This part closes a laboratory carboy, carries its seal and takes the closing torque: up to 8 N m, by wet glove or by two opposite prongs 55 mm from the axis. Measured from the neck's rim (66 mm inside, 81 outside), the shoulder is 48 mm down and a right-hand, single-start buttress thread, 12.7 mm pitch and up to 89.2 mm over its ridge, has a flat flank that faces down and starts 9 mm down, and a sloping back that starts 2.8 mm down; a silicone channel gasket on a 73 mm circle fills the 2.4 mm above the rim, its channel 2.4 mm wide and 4 mm deep, with a hook on the inner leg 2 mm above the channel's floor. The part must stack on its own kind and bear 121 °C steam off the carboy and 83 °C without pressure on it, and 40,000 are needed a year from a moulder whose unscrewing cores stop at 8 mm pitch and whose moulds take no inward slides.

Polypropylene bears the steam and moulds well at this volume. The 12.7 mm pitch is beyond the unscrewing cores, so the bore is moulded plain and the thread chased on a lathe, 89.4 mm at its root to clear the largest neck. Thirty-two moulded slots cross the thread zone; without them the skirt would be 5.8 mm thick all round at the parting line.

Four wings put flats under opposite prongs and reach 63.5 mm from the axis. They are cored from below to 2.5 mm walls, against sink.

A ring hangs 13.5 mm from the roof to back the gasket. Its end is 2.4 mm wide to fill the channel, and a 0.8 mm bead inside it catches the hook. The bead's 45° back lets it strip off the core, once the sleeve that moulds the ring's outside has drawn clear and the ring can spread.

The crown is slightly narrower than the mouth, so it enters the next part in a stack, whose skirt rests on eight gussets. The skirt ends 2.4 mm short of the carboy's shoulder.

CAD program (build123d, mm):

```python
"""Cap body: z = 0 at its mouth, and z rises to the crown. When the cap is tight, the neck's rim lies at z = 45.6."""

from math import atan2, cos, degrees, hypot, radians, tan
from build123d import *

HEIGHT = 65
PARTING_Z = 24.5  # skirt and ribs are widest here
DRAFT, UNDER_DRAFT = 1, 2  # above and below the parting line
CORE_DRAFT = 0.5  # of the pockets, the bore and the seat ring
SKIRT_R, MOUTH_R, MOUTH_ROUND = 47.75, 46.7, 0.4
CROWN_R, CROWN_ROUND, CROWN_BLEND = 44.7, 6.5, 1.8
SHOULDER_Z = 49  # at the crown's foot
FIELD_R, FIELD_DEPTH, FIELD_BEVEL = 33.5, 0.5, 1
DIMPLE_R, DIMPLE_DEPTH = 3.3, 0.3  # sinks the gate
WINGS = 4
WING_R = 63.5
TIP_Z, TIP_WIDTH, TIP_ROUND = 29, 22.5, 3  # TIP_Z: its lower corner
TOP_SLOPE, UNDER_SLOPE, FLANK_ANGLE = 18, 25, 25
FLANK_BLEND, UNDER_BLEND, EDGE_ROUND = 9, 7, 1.8
WING_WALL, WEB = 2.5, 2.4  # two pockets under each wing
POCKET_ROUND, POCKET_EDGE = 1.5, 0.5  # in their corners, and round their mouths
GUSSET_ANGLE = 15  # each side of a wing's middle
GUSSET_THICK, GUSSET_ROUND, GUSSET_BLEND = 3.4, 0.5, 1.5
GUSSET_TOP, GUSSET_TOE = (47.7, 58.3), (52.9, 48.8)  # (r, z)
GUSSET_HOLLOW = 14  # radius of its back
RIBS, LONG_RIBS = 72, 7  # all round, and in each bay
RIB_FOOT, RIB_HEAD = (46.5, 3.3), (47.15, 43.3)  # (r, z) of the centres of the ball ends
RIB_FOOT_R, RIB_BELLY_R, RIB_HEAD_R = 1, 1.9, 0.9
WALL = 3
THREAD_D, PITCH = 89.4, 12.7  # 83B buttress thread: 2 turns an inch, right hand, one start
LOAD_FLANK, BACK_FLANK = 10, 45  # the ridge's loaded flank faces the roof
GROOVE_WIDTH, GROOVE_TURNS = 7, 3  # at the thread's root
THREAD_FROM = 7  # the plain mouth below it centres the neck, and takes the next cap's crown in a stack
FLANK_Z = 36.5  # the root of the last loaded flank on +x, where the neck's thread begins
SLOTS, SLOT_WIDTH, SLOT_R, SLOT_ROUND = 32, 5, 44.4, 0.8  # across the thread: they keep the moulded wall even
RELIEF_Z, STEP_SLOPE = (39.5, 45.5), 30  # the thread runs out here, and the bore steps in to the crown
ROOT_CLEAR = 0.1  # of the mouth and the relief, beyond the thread's root
LEAD_IN, ROOF_ROUND = 0.5, 3
SEAL_R, SEAT_Z = 36.5, 48  # a ring hangs from the roof to the shoulder's level, and its end backs the gasket over the rim
SEAT_WIDTH, SEAT_ROUND = 2.4, 0.5
BEAD, BEAD_HEIGHT = 0.8, 1.2  # inside the ring's end: it holds the gasket, and its 45 degree back strips off the core
NECK_D = 81
THREAD_R, ROOF_Z = THREAD_D / 2, HEIGHT - FIELD_DEPTH - WALL
CLEAR_R = THREAD_R + ROOT_CLEAR
FOOT_R = NECK_D / 2 - 1  # the thread's section begins inside the neck's wall
BORE_R = CLEAR_R + THREAD_FROM * tan(radians(CORE_DRAFT))  # at the mouth
SEAT_INNER, SEAT_OUTER = SEAL_R - SEAT_WIDTH / 2, SEAL_R + SEAT_WIDTH / 2
UPRIGHT = Align.CENTER, Align.CENTER, Align.MIN
RIB_PITCH = 360 / RIBS
BAY_START = (360 / WINGS - (LONG_RIBS - 1) * RIB_PITCH) / 2  # from a wing's middle to the first long rib


def slope(angle):
    return tan(radians(angle))


def top_z(r):
    """The cone of the shoulder and the wings' tops."""
    return SHOULDER_Z - (r - CROWN_R) * slope(TOP_SLOPE)


def under_z(r):
    """The cone of the wings' lower edges."""
    return TIP_Z - (WING_R - r) * slope(UNDER_SLOPE)


def crest_r(z):
    """The cone of the moulded bore, on which the thread's crest lies."""
    return CROWN_R - WALL + (SHOULDER_Z - z) * slope(CORE_DRAFT)


def round_corners(sketch, *corners):
    """Fillets the sketch's corner at each (point, radius)."""
    for point, radius in corners:
        fillet(sketch.vertices().sort_by_distance(point)[0], radius)


def wing_plan(inset):
    """The corners of a wing on +x, from inside the skirt to beyond its tip."""
    root, tip = SKIRT_R - 10, WING_R + 2
    root_y, tip_y = (TIP_WIDTH / 2 + (WING_R - x) * slope(FLANK_ANGLE) - inset / cos(radians(FLANK_ANGLE)) for x in (root, tip))
    return (root, -root_y), (tip, -tip_y), (tip, tip_y), (root, root_y)


def turned_outside():
    """Skirt and crown, with the wings' section running all round."""
    root_z, field_z = under_z(SKIRT_R), HEIGHT - FIELD_DEPTH
    tip_r = WING_R - (top_z(WING_R) - TIP_Z) * slope(DRAFT)
    mouth, root = (MOUTH_R, 0), (MOUTH_R + (SKIRT_R - MOUTH_R) * root_z / PARTING_Z, root_z)
    tip_low, tip_high = (WING_R, TIP_Z), (tip_r, top_z(tip_r))
    foot, edge = (CROWN_R, SHOULDER_Z), (CROWN_R - (HEIGHT - SHOULDER_Z) * slope(DRAFT), HEIGHT)
    with BuildPart() as part:
        with BuildSketch(Plane.XZ) as section:
            with BuildLine():
                Polyline((0, field_z - DIMPLE_DEPTH), (0, 0), mouth, root, tip_low, tip_high, foot, edge,
                         (FIELD_R, HEIGHT), (FIELD_R - FIELD_BEVEL, field_z), (DIMPLE_R, field_z))
                TangentArc((0, field_z - DIMPLE_DEPTH), (DIMPLE_R, field_z), tangent=(1, 0))
            make_face()
            round_corners(section, (mouth, MOUTH_ROUND), (root, UNDER_BLEND), (tip_low, TIP_ROUND),
                          (tip_high, TIP_ROUND), (foot, CROWN_BLEND), (edge, CROWN_ROUND))
        revolve(axis=Axis.Z)
    return part.part


def star():
    """The plan of skirt and wings, drafted both ways from the parting line."""
    parting = Plane.XY.offset(PARTING_Z)
    with BuildPart() as part:
        with BuildSketch(parting) as plan:
            Circle(SKIRT_R)
            with PolarLocations(0, WINGS):
                Polygon(*wing_plan(0), align=None)
            fillet([v for v in plan.vertices() if hypot(v.X, v.Y) < WING_R], FLANK_BLEND)
        extrude(amount=PARTING_Z + 1, taper=UNDER_DRAFT)
        mirror(about=parting, mode=Mode.REPLACE)
        extrude(plan.sketch, amount=HEIGHT, taper=DRAFT)
    return part.part


def gusset():
    """A gusset on +x, sunk into the crown and the wing."""
    back, base = CROWN_R - WALL, top_z(GUSSET_TOE[0]) - WING_WALL
    heel = (GUSSET_TOE[0] + (GUSSET_TOE[1] - base) * slope(DRAFT), base)
    with BuildPart() as part:
        with BuildSketch(Plane.XZ) as side:
            with BuildLine():
                Polyline(GUSSET_TOP, (back, GUSSET_TOP[1]), (back, base), heel, GUSSET_TOE)
                RadiusArc(GUSSET_TOE, GUSSET_TOP, GUSSET_HOLLOW)
            make_face()
            round_corners(side, (GUSSET_TOP, 2 * GUSSET_ROUND), (GUSSET_TOE, 2 * GUSSET_ROUND))
        extrude(amount=GUSSET_THICK / 2, both=True)
        draft(part.faces().filter_by(Axis.Y), Plane.XY.offset(base), DRAFT)
        cheeks = part.faces().sort_by(SortBy.AREA)[-2:]
        fillet([e for e in cheeks.edges() if e.center().X > back + 1 and e.center().Z > base + 1], GUSSET_ROUND)
    return part.part


def pockets():
    """The two hollows of the wing on +x, open below, each side of its web."""
    low, roof = PARTING_Z / 2, WING_WALL / cos(radians(TOP_SLOPE))
    grow = (PARTING_Z - low) * slope(CORE_DRAFT)
    with BuildPart() as part:
        with BuildSketch(Plane.XY.offset(low)) as plan:
            Polygon(*wing_plan(WING_WALL - grow), align=None)
            Circle(WING_R - WING_WALL + grow, mode=Mode.INTERSECT)
            Circle(SKIRT_R - grow, mode=Mode.SUBTRACT)
            Rectangle(2 * WING_R, WEB - 2 * grow, mode=Mode.SUBTRACT)
            fillet(plan.vertices(), POCKET_ROUND)
        extrude(amount=SHOULDER_Z - low, taper=CORE_DRAFT)
        with BuildSketch(Plane.XZ.rotated((0, 0, 180))):
            Polygon((CROWN_R, SHOULDER_Z - roof), (WING_R, top_z(WING_R) - roof), (WING_R, HEIGHT), (CROWN_R, HEIGHT), align=None)
        revolve(axis=Axis.Z, mode=Mode.SUBTRACT)
        fillet(part.edges(Select.NEW), POCKET_ROUND / 2)
    return part.part


def rib(top, top_r):
    """A grip rib on +x: a spindle with ball ends, fattest at the parting line, its upper ball centred at the height top."""
    lean = atan2(RIB_HEAD[0] - RIB_FOOT[0], RIB_HEAD[1] - RIB_FOOT[1])
    belly, length = ((z - RIB_FOOT[1]) / cos(lean) for z in (PARTING_Z, top))
    side = [(-RIB_FOOT_R, 0), (-RIB_BELLY_R, belly), (-top_r, length)]
    if top < PARTING_Z:
        del side[1]
    with BuildPart() as part:
        with BuildSketch(Plane.XZ):
            with BuildLine():
                Polyline(*side)
                foot = TangentArc(side[0], (0, -RIB_FOOT_R), tangent=Vector(side[0]) - side[1])
                head = TangentArc(side[-1], (0, length + top_r), tangent=Vector(side[-1]) - side[-2])
                Line(foot @ 1, head @ 1)
            make_face()
        revolve(axis=Axis.Z)
    return Pos(RIB_FOOT[0], 0, RIB_FOOT[1]) * Rot(Y=degrees(lean)) * part.part


def slot():
    """A slot across the thread on +x, that ends just short of the step."""
    apex_z = RELIEF_Z[1] + SLOT_R * slope(STEP_SLOPE)
    with BuildPart() as part:
        with Locations((SLOT_R, 0, THREAD_FROM)):
            Box(SLOT_R - FOOT_R, SLOT_WIDTH, SEAT_Z - THREAD_FROM, align=(Align.MAX, Align.CENTER, Align.MIN))
        draft(part.faces().group_by(Axis.Z)[1], Plane.XY.offset(THREAD_FROM), CORE_DRAFT)
        fillet(part.edges().sort_by(SortBy.LENGTH)[-4:], SLOT_ROUND)
        Cone(apex_z / slope(STEP_SLOPE), 0, apex_z, rotation=(0, 0, 90), align=UPRIGHT, mode=Mode.INTERSECT)
    return part.part


def bore():
    """The room inside, as moulded: mouth, slotted bore, and the crown on both sides of the beaded seat ring."""
    ring_r, taper = SEAT_INNER + BEAD, (ROOF_Z - SEAT_Z) * slope(CORE_DRAFT)
    crest_z = THREAD_FROM + (CLEAR_R - crest_r(THREAD_FROM)) * slope(BACK_FLANK)
    mouth = [(BORE_R + LEAD_IN, 0), (BORE_R, LEAD_IN), (CLEAR_R, THREAD_FROM), (crest_r(crest_z), crest_z)]
    corner = (crest_r(ROOF_Z), ROOF_Z)
    ring = [(SEAT_OUTER + taper, ROOF_Z), (SEAT_OUTER, SEAT_Z), (SEAT_INNER, SEAT_Z), (SEAT_INNER, SEAT_Z + BEAD_HEIGHT),
            (ring_r, SEAT_Z + BEAD_HEIGHT + BEAD), (ring_r - taper, ROOF_Z)]
    with BuildPart() as part:
        with BuildSketch(Plane.XZ) as section:
            Polygon((0, 0), *mouth, corner, *ring, (0, ROOF_Z), align=None)
            round_corners(section, (corner, ROOF_ROUND), *[(point, SEAT_ROUND) for point in ring])
        revolve(axis=Axis.Z)
        with PolarLocations(0, SLOTS):
            add(slot())
    return part.part


def buttress(outer_r, flat, flank_z, below, above=0):
    """The cap's groove, so many turns below and above where its loaded flank passes flank_z on +x."""
    low, high = (flank_z - (THREAD_R - r) * slope(LOAD_FLANK) for r in (FOOT_R, outer_r))
    back = (outer_r - FOOT_R) * slope(BACK_FLANK)
    with BuildPart() as half_turn:
        with BuildLine():
            Helix(PITCH, PITCH / 2, outer_r, center=(0, 0, high))
        with BuildSketch(Plane.XZ):
            Polygon((FOOT_R, low), (outer_r, high), (outer_r, high + flat), (FOOT_R, high + flat + back), align=None)
        sweep(is_frenet=True)
    return [Pos(Z=i * PITCH / 2) * Rot(Z=i * 180) * half_turn.part for i in range(round(-2 * below), round(2 * above))]


def moulding():
    """The cap body as it leaves the mould."""
    long_rib = rib(RIB_HEAD[1], RIB_HEAD_R)
    pocket_rib = rib(top_z(SKIRT_R) - WING_WALL, RIB_BELLY_R)  # runs on up to the pocket's roof
    short_rib = rib(under_z(SKIRT_R) - EDGE_ROUND, RIB_BELLY_R - 0.25)  # ends in the wing's blend
    bay_and_wing = [long_rib] * LONG_RIBS + [short_rib] + [pocket_rib] * (RIBS // WINGS - LONG_RIBS - 2) + [short_rib]
    with BuildPart() as body:
        add(turned_outside())
        add(star(), mode=Mode.INTERSECT)
        fillet(body.edges(Select.NEW).sort_by(Axis.Z)[-WINGS:], EDGE_ROUND)  # from the shoulder, right round each bay

        with PolarLocations(0, WINGS), Locations(Rot(Z=-GUSSET_ANGLE), Rot(Z=GUSSET_ANGLE)):
            add(gusset())
        fillet(body.edges(Select.NEW), GUSSET_BLEND)

        with PolarLocations(0, WINGS):
            add(pockets(), mode=Mode.SUBTRACT)
        fillet(body.edges(Select.NEW), POCKET_EDGE)

        add([Rot(Z=BAY_START + i * RIB_PITCH) * one for i, one in enumerate(WINGS * bay_and_wing)])
        add(bore(), mode=Mode.SUBTRACT)
    return body.part


(low, high), depth = RELIEF_Z, CLEAR_R - FOOT_R
with BuildPart() as groove:
    add(buttress(THREAD_R, GROOVE_WIDTH, FLANK_Z, below=GROOVE_TURNS, above=0.5))
    split(bisect_by=Plane.XY.offset((low + high) / 2), keep=Keep.BOTTOM)
with BuildPart() as body:
    add(moulding())
    with BuildSketch(Plane.XZ):
        Polygon((FOOT_R, low - depth * slope(BACK_FLANK)), (CLEAR_R, low), (CLEAR_R, high),
                (FOOT_R, high + depth * slope(STEP_SLOPE)), align=None)
    revolve(axis=Axis.Z, mode=Mode.SUBTRACT)
    add(groove.part, mode=Mode.SUBTRACT)

result = body.part
```
